Four of these per aircraft, 600 a year: a rib that keeps two thin plastic skins apart in a drone's tail panel and ties them to its spar.

All positions run back from the panel's leading edge, along the chord. The outside is a symmetrical aerofoil, 168 mm chord and 11.5% thick, and the skins are 1.08 mm. The spar is a carbon tube of 10 mm diameter, centred on the chord plane at 36 mm. It is already in place, and the rib slides along it. An upright web closes the panel at the rear, with its front face at 110.7 mm. At the nose, a glass tape lines the joint between the skins and reaches 12 mm back round each side. One rib carries about 12 N of air load. Every gram in the tail costs us balance weight further forward.

With only 12 N to carry, this rib is about shape and mass. A flat profile is enough, so I laser-cut it from 3 mm birch plywood, which glues well to both skins and costs little at 600 a year.

The outline lies 1.25 mm inside the aerofoil, which leaves about 0.17 mm for glue under a 1.08 mm skin. The front is cut off square 14 mm behind the leading edge, clear of the tape. The rear ends 0.05 mm short of the web, so it butts there and can be bonded.

The spar hole is 10.2 mm, enough to slide along the tube with glue. About 3 mm of wood remains above and below it, the thinnest place in the rib. Behind the spar, a slot of 46 × 7 mm takes out weight where the rib only has to hold the skins apart.

CAD program (FreeCAD, mm):

```python
"""Tail rib, drawn flat in XY. The panel's leading edge lies at x = -862 and x runs forward, so places behind that edge count toward -x; y = 0 is the chord plane."""

import math
import FreeCAD as App
import Part
from FreeCAD import Vector

WING_WALL = 1.15
LINING = WING_WALL + 0.1  # depth at which the rib's outline lies under the panel's outside
THICK_NOSE = 0.08
TAPE = 24
EDGE = 1.3  # half thickness of a trailing edge
TAIL_LEAD_X = -862
TAIL_CHORD = 168
TAIL_FOIL = (0.115, 0)
RUDDER_CHORD = 46


def cos(degrees):
    return math.cos(math.radians(degrees))


def closed(*runs):
    """A wire through runs of points: a list is a smooth curve, a single point a corner."""
    runs = [r if isinstance(r, list) else [r] for r in runs]
    edges = []
    for run, after in zip(runs, runs[1:] + runs[:1]):
        if len(run) > 1:
            curve = Part.BSplineCurve()
            curve.interpolate(Points=run, Parameters=[float(k) for k in range(len(run))])
            edges.append(curve.toShape())
        if (run[-1] - after[0]).Length > 1e-6:
            edges.append(Part.makeLine(run[-1], after[0]))
    return Part.Wire(edges)


def foil_z(foil, chord, u, side):
    """Height of a four-digit aerofoil at the fraction u of its chord; side 1 is the top, -1 the underside."""
    half = 5 * foil[0] * (0.2969 * u**0.5 - 0.126 * u - 0.3516 * u**2 + 0.2843 * u**3 - 0.1036 * u**4)
    camber = foil[1] * ((0.8 * u - u * u) / 0.16 if u < 0.4 else (0.2 + 0.8 * u - u * u) / 0.36)
    return chord * (camber + side * half) + side * EDGE * u * u


def foil_curve(foil, lead, chord, side, wall=0.0, end=1.0, aft=None, nose=THICK_NOSE):
    """(x, z) from the leading edge to the fraction end, a wall's thickness inside the skin; aft is that depth behind the fraction nose, if it differs."""
    skin = lambda u: complex(lead - u * chord, foil_z(foil, chord, u, side))
    depth = lambda u: wall + ((aft or wall) - wall) * min(max((u - nose) / 0.05, 0), 1)
    points = [(lead - depth(0), 0)]
    for k in range(1, 17):
        u = min(end, 1 - wall / chord) * (1 - cos(k * 90 / 16))
        way = skin(u + 1e-5) - skin(u - 1e-5)
        p = skin(u) + 1j * side * depth(u) * way / abs(way) if k < 16 else skin(u) - 1j * side * depth(u)
        points.append((p.real, p.imag))
    return points


def tail_curve(side, wall=0.0, end=1.0):
    return foil_curve(TAIL_FOIL, TAIL_LEAD_X, TAIL_CHORD, side, wall, end)


def tail_z(x, wall=0.0):
    return foil_z(TAIL_FOIL, TAIL_CHORD, (TAIL_LEAD_X - x) / TAIL_CHORD, 1) - wall


def tail_section(place, wall=0.0, end=1.0):
    """The tail's aerofoil as a wire; place turns (x, height) into a point."""
    return closed([place(*p) for p in tail_curve(1, wall, end)], [place(*p) for p in tail_curve(-1, wall, end)[::-1]])


def slot(x, length, width, height):
    """A round-ended slot along X, centred on (x, 0, 0)."""
    r = width / 2
    a = length / 2 - r
    z = -height / 2
    wire = Part.Wire([
        Part.makeLine(Vector(x - a, -r, z), Vector(x + a, -r, z)),
        Part.Arc(Vector(x + a, -r, z), Vector(x + a + r, 0, z), Vector(x + a, r, z)).toShape(),
        Part.makeLine(Vector(x + a, r, z), Vector(x - a, r, z)),
        Part.Arc(Vector(x - a, r, z), Vector(x - a - r, 0, z), Vector(x - a, -r, z)).toShape(),
    ])
    return Part.Face(wire).extrude(Vector(0, 0, height))


RUDDER_X = TAIL_LEAD_X - TAIL_CHORD + RUDDER_CHORD
RUDDER_NOSE = tail_z(RUDDER_X) - 0.3
NOSE_GAP = 1.5  # from a surface's round nose to the rear web
RIB_T = 3
REAR_WEB_T = 4
TAIL_SPAR = (10, 8)
TAIL_SPAR_X = TAIL_LEAD_X - 36
TAIL_WEB_X = RUDDER_X + RUDDER_NOSE + NOSE_GAP + REAR_WEB_T / 2
tail_u = lambda x: (TAIL_LEAD_X - x) / TAIL_CHORD
TAIL_BAY_U = tail_u(TAIL_WEB_X + REAR_WEB_T / 2 + 0.05)

outline = Part.Face(tail_section(lambda x, z: Vector(x, z, 0), LINING, TAIL_BAY_U))
rib = outline.extrude(Vector(0, 0, RIB_T / 2)).fuse(outline.extrude(Vector(0, 0, -RIB_T / 2))).removeSplitter()

cut_t = RIB_T + 2
rib = rib.cut(Part.makeCylinder(TAIL_SPAR[0] / 2 + 0.1, cut_t, Vector(TAIL_SPAR_X, 0, -cut_t / 2)))
rib = rib.cut(slot(TAIL_SPAR_X - 38, 46, 7, cut_t))
# room for the seam's tape
rib = rib.cut(Part.makeBox(40, 40, cut_t, Vector(TAIL_LEAD_X - TAPE / 2 - 2, -20, -cut_t / 2)))

result = rib
Part.show(result)
```
